A hydraulic ram needs an oil jacket round its 38 mm cylinder, holding 120 ml with some air above. At the lower end the jacket sits oil-tight in a round recess in a steel valve block, 60.2 mm in diameter and 3 mm deep. Measured from the recess's floor, a nut closes the other end: its 56.8 mm spigot, with an O-ring of 2 mm cord that stands 57.8 mm across when free, reaches from 111 to 121 mm, where a wider shoulder begins. The nut must be able to tighten on the cylinder without touching the jacket. The ram slopes up about 13° towards the nut, and oil is poured in through an 8 mm plug. There is no pressure; 2,000 a year.

Without pressure, a plain 60 x 2 mm steel tube will do, in S355 that welds readily to the block. Between its 56 mm bore and the cylinder it has about 1,330 mm² over 111 mm, or 147 ml: room for the oil and some air.

The tube is 119.5 mm long, which leaves 1.5 mm to the nut's shoulder, so the nut always seats on the cylinder first. Because the end is free, the joint seals on the bore. The last 11 mm are turned to 57 mm for a true sealing face, and the mouth opens to 58.2 mm so that the O-ring enters without being cut.

The 8 mm filler hole is on top, 90 mm up, towards the higher end where the air collects.

The model, in CadQuery:

```python
"""Reservoir. It is filled with 120 ml of oil, of which the ram takes 66. One end is welded into the block, the other is bored for the top nut.
z runs from the recess's floor towards the nut, and -y is the upper side as fitted."""

import cadquery as cq

BLOCK_L = 88
BLOCK_AT = 310
STROKE = 95
SOCKET_DEPTH = 18
COLLAR_L = 45
TANK_D, TANK_WALL, TANK_RECESS, FILL_D, FILL_AT = 60, 2, 3, 8, 90
TANK_SEAT, TANK_MOUTH, SPIGOT_L, TANK_GAP = 57, (58.2, 1.5), 10, 1.5  # the top nut seals on the reservoir's bore, and its shoulder stays clear
NUT_SOCKET = 14
CYLINDER_AT = BLOCK_AT + BLOCK_L - SOCKET_DEPTH
NUT_AT = CYLINDER_AT + COLLAR_L + STROKE - NUT_SOCKET
TANK_AT = BLOCK_AT + BLOCK_L - TANK_RECESS
TANK_L = NUT_AT + SPIGOT_L - TANK_GAP - TANK_AT


def turned(*profile):
    """A half section of (diameter, z) points, revolved about z."""
    return (
        cq.Workplane("XZ")
        .polyline([(d / 2, z) for d, z in profile])
        .close()
        .revolve(360, (0, 0, 0), (0, 1, 0))
    )


(mouth, lead), bore, floor = TANK_MOUTH, TANK_D - 2 * TANK_WALL, TANK_L - SPIGOT_L - 1
fill = cq.Workplane("XZ", origin=(0, -TANK_D / 2, FILL_AT)).circle(FILL_D / 2).extrude(-TANK_D / 2)

result = turned(
    (bore, 0),
    (TANK_D, 0),
    (TANK_D, TANK_L),
    (mouth, TANK_L),
    (TANK_SEAT, TANK_L - lead),
    (TANK_SEAT, floor),
    (bore, floor),
).cut(fill)
```
